A fork attachment hangs by hooks on a truck's carriage bar, and this piece keeps it from sliding along that bar. It is fixed to the attachment's flat rear plate and drops into the bar's centre notch, which is 17 mm wide, 13 mm high and open at the top, in a lip 16 mm thick at its upper edge; the plate goes on well above the lip. Take the laden attachment's whole weight, 13 kN, as a sideways knock; 40 are needed a year.

A 17 mm notch takes a 16 mm key with 0.5 mm a side, so it drops in easily and sideways play stays at 1 mm. Standing 16 mm out, it fills the lip's thickness at the top. So plain 16 mm square S355 bar does, sawn to length and welded on.

Only the lowest 12 mm sit in the notch, 1 mm off its floor so that the hooks carry the weight. There the knock presses with 13,000 / (12 x 16) = 68 MPa. The bar is 45 mm long because only the 33 mm above the lip can be welded: in the notch, 0.5 mm a side leaves no room for a fillet. A 6 mm fillet (throat 4.2 mm) runs down each flank from the top for 30 mm and ends 3 mm above the lip.

The knock acts 24 mm below the middle of these welds and 8 mm off the plate. At their lower ends the push itself gives 13,000 / (2 x 30 x 4.2) = 52 MPa. Its turning moment, 13,000 x 24 = 312,000 N mm on a polar moment of 4.2 x (2 x 30³ / 12 + 2 x 30 x 8²) = 35,000 mm⁴, gives 134 MPa sideways and 71 MPa lengthwise. The 8 mm off the plate give 13,000 x 8 / (16 x 30 x 4.2) = 52 MPa. Together that is √((52 + 134)² + 71² + 52²) = 206 MPa, and fillets on S355 take about 240. Just below the welds the bar bends with 13,000 x 9 / (16³ / 6) = 171 MPa, half its yield strength.

CAD program (build123d, mm):

```python
"""Centre key."""

from math import radians, tan
from build123d import *

CENTRE_KEY, CENTRE_KEY_LEN = (16, 16), 45


def stock(section):
    """The section of a round bar (one size), a flat bar (two) or a hollow section (three)."""
    with BuildSketch(mode=Mode.PRIVATE) as sketch:
        if isinstance(section, (int, float)):
            Circle(section / 2)
        elif len(section) == 2:
            Rectangle(*section)
        else:
            w, h, wall = section
            RectangleRounded(w, h, 2 * wall)
            RectangleRounded(w - 2 * wall, h - 2 * wall, wall, mode=Mode.SUBTRACT)
    return sketch.sketch


def saw_cut(section, z0, z1, start=0, end=0):
    """Adds a length of stock from z0 to z1 on its axis; a mitre sets the cut higher at +x by its tangent."""
    over = 100 if start or end else 0
    extrude(stock(section).moved(Pos(0, 0, z0 - over)), amount=z1 - z0 + 2 * over)
    if over:
        split(bisect_by=Plane((0, 0, z0), z_dir=(-tan(radians(start)), 0, 1)), keep=Keep.TOP)
        split(bisect_by=Plane((0, 0, z1), z_dir=(-tan(radians(end)), 0, 1)), keep=Keep.BOTTOM)


section = CENTRE_KEY
length = CENTRE_KEY_LEN

with BuildPart() as p:
    saw_cut(section, -length / 2, length / 2)

result = p.part
```
